We need the upper half of the flooded tail fairing on an underwater glider. Two a year. Datum: the stern end of the 304 mm hull tube, on its axis, measured aft.

- Outer radius, shared with the lower half: 152 mm up to 50, then 147 at 150, 127 at 300, 98 at 450, 64 at 600 and 45 at 680, where it ends open. The tail cap's flange stands at 680.5 mm, and its 79 mm spigot reaches inside to 676 mm. The seam lies level with the axis.
- The end cap's rim, 293.4 mm across, reaches 40 mm aft. It has M5 threads at 20 mm, at 22.5°, 67.5°, 112.5° and 157.5° from level.
- A 262 mm frame plate stands at 185 to 191 mm, and a 140 mm one at 540 to 548 mm.
- A 3 mm aerial lead, already plugged in, runs aft along the top and dives inside between 70 and 125 mm.
- Two 10 mm spars cross at 612 and 646 mm, 17 mm above the axis, in an aluminium frame that stands on the end cap. Their set screws are tightened from straight above.

Air must escape at launch. Sea water, sun, -2 to 35 °C.

The shell floods, so it carries only flow and handling loads, and a 5 mm wall of ASA will do. With two a year, thermoforming over one simple tool is the cheapest way to this curve. The sheet thins as it stretches: the tool, with its two ends, has about 1.84 times the area of its plan. A 5 mm wall therefore takes 10 mm sheet (5 x 1.84 = 9.2); 5 mm sheet would leave about 2.7 mm, less than the 2.85 mm depth of the countersinks. The wall comes out uneven, and must measure at least 4 mm at the screws. The seam lies at the widest plane, so the half lifts straight off the tool.

The 5 mm wall leaves a 294 mm bore over the 293.4 mm rim. Four countersunk M5 screws hold it there. Each seam edge is set back 0.075 mm for a 0.15 mm glue line.

A slot 90 x 20 mm, centred at 95 mm on top, lets air out and the aerial lead in. A 6 mm slit runs from it to the front edge, so the shell slides on over the plugged lead. The spars pass through four slots 14 mm long and 11 mm high, with 2 mm to spare fore and aft at 20 °C. Round 11 mm holes would leave 0.5 mm, which is too little: ASA grows by about 95 millionths a kelvin and the aluminium frame by 23, so over the 626 mm from the screws to the aft spar they part by 1.0 mm at -2 °C and 0.7 mm at 35 °C. For the same reason the shell is trimmed at 678.5 mm, 1.5 mm short of the brief's end: at 680 mm it would press on the tail cap's flange by 0.2 mm at 35 °C. Trimmed, it keeps 1.3 mm there, and at -2 °C it still covers the cap's spigot by 1.5 mm. The lower half is glued to this one and would press on the flange just the same, so its designer is asked to trim it at 678.5 mm too. Two 9 mm holes above the spars admit the key. A second slot, 36 x 14 mm, lies on top at 565 mm. It lets out the air behind the 140 mm plate, which leaves only about 1 mm all round. All openings are routed or drilled after forming.

The part in CadQuery (millimetres):

```python
"""Upper tail fairing shell. x runs aft from the datum and z up, so FORE points aft here."""

import math
import cadquery as cq

LEAD_IN = 0.5  # the screw holes' cutters start this far outside the skin
CLEAR = {3: 3.4, 4: 4.5, 5: 5.5, 6: 6.6, 8: 9}  # ISO 273, medium
SUNK_HEAD = 2.24  # ISO 10642: head over thread diameter
UP = cq.Vector(0, 0, 1)
FORE = (1, 0, 0)

EIGHTHS = tuple(22.5 + 45 * k for k in range(8))
HULL_D = 304
SKIN, SKIN_STRAIGHT, SKIN_SCREW_X, GLUE_LINE = 5, 50, 20, 0.15
TAIL_L = 680
TRIM_X = 678.5  # short of the line's end, so that the warm shell clears the tail cap's flange
TAIL_LINE = [(150, 147), (300, 127), (450, 98), (600, 64), (TAIL_L, 45)]
TAIL_SLOPE = 0.24
VENT_D = 20
KEY_HOLE = 9
SLIT_W = 6  # a fairing slides on over a deck lead that is already plugged in
SLOT_X, SLOT_L = 95, 90
TIP_SLOT_X, TIP_SLOT_L, TIP_SLOT_W = 565, 36, 14
PLANE_Z = 17
SPARS_X = (-612, -646)
SPAR_D = 10
SPAR_SLOT_L = 14  # the shell and the aluminium frame part by 1.0 in the cold


def block(x, y, z):
    size = (x[1] - x[0], y[1] - y[0], z[1] - z[0])
    return cq.Workplane(origin=(x[0], y[0], z[0])).box(*size, centered=False)


def skin_line(line, inset=0):
    """A fairing's curve from the end of its straight part to its tip, set in from the outside."""
    points = [cq.Vector(*p) for p in [(SKIN_STRAIGHT, HULL_D / 2), *line]]
    curve = cq.Edge.makeSpline(points, tangents=[cq.Vector(1, 0), cq.Vector(1, -TAIL_SLOPE)])
    if not inset:
        return curve
    steps = [k / 24 for k in range(25)]
    return cq.Edge.makeSpline(
        [curve.positionAt(t) + curve.tangentAt(t).cross(UP) * inset for t in steps],
        tangents=[curve.tangentAt(0), curve.tangentAt(1)],
    )


def skin_section(line):
    """Half the long section of a fairing's wall."""
    outside, inside = skin_line(line), skin_line(line, SKIN)
    mouth_out = cq.Vector(GLUE_LINE, HULL_D / 2)
    mouth_in = cq.Vector(GLUE_LINE, HULL_D / 2 - SKIN)
    return cq.Wire.assembleEdges(
        [
            cq.Edge.makeLine(mouth_out, outside.startPoint()),
            outside,
            cq.Edge.makeLine(outside.endPoint(), inside.endPoint()),
            inside,
            cq.Edge.makeLine(inside.startPoint(), mouth_in),
            cq.Edge.makeLine(mouth_in, mouth_out),
        ]
    )


def half_shell(line):
    half = (
        cq.Workplane("XY")
        .add(skin_section(line))
        .toPending()
        .revolve(180, (0, 0, 0), FORE)
        .translate((0, 0, GLUE_LINE / 2))
    )
    for angle in EIGHTHS[:4]:
        out = cq.Vector(0, math.cos(math.radians(angle)), math.sin(math.radians(angle)))
        above = cq.Vector(SKIN_SCREW_X, 0, 0) + out * (HULL_D / 2 + LEAD_IN)
        half = half.copyWorkplane(cq.Workplane(cq.Plane(above, FORE, out))).cskHole(
            CLEAR[5], SUNK_HEAD * 5 + 2 * LEAD_IN, 90, depth=2 * SKIN
        )
    return half


shell = half_shell(TAIL_LINE)
shell = shell.cut(block((TRIM_X, TAIL_L + 1), (-HULL_D / 2, HULL_D / 2), (0, HULL_D / 2)))

shell = (
    shell.cut(cq.Workplane("XY").center(SLOT_X, 0).slot2D(SLOT_L, VENT_D).extrude(HULL_D))
    .cut(cq.Workplane("XY").center(TIP_SLOT_X, 0).slot2D(TIP_SLOT_L, TIP_SLOT_W).extrude(HULL_D))
    .cut(cq.Workplane("XY").pushPoints([(-x, 0) for x in SPARS_X]).circle(KEY_HOLE / 2).extrude(HULL_D))
    .cut(block((0, SLOT_X), (-SLIT_W / 2, SLIT_W / 2), (0, HULL_D)))
)

spar_slots = (
    cq.Workplane("XZ")
    .pushPoints([(-x, PLANE_Z) for x in SPARS_X])
    .slot2D(SPAR_SLOT_L, SPAR_D + 1)
    .extrude(HULL_D / 2, both=True)
)

result = shell.cut(spar_slots)
```
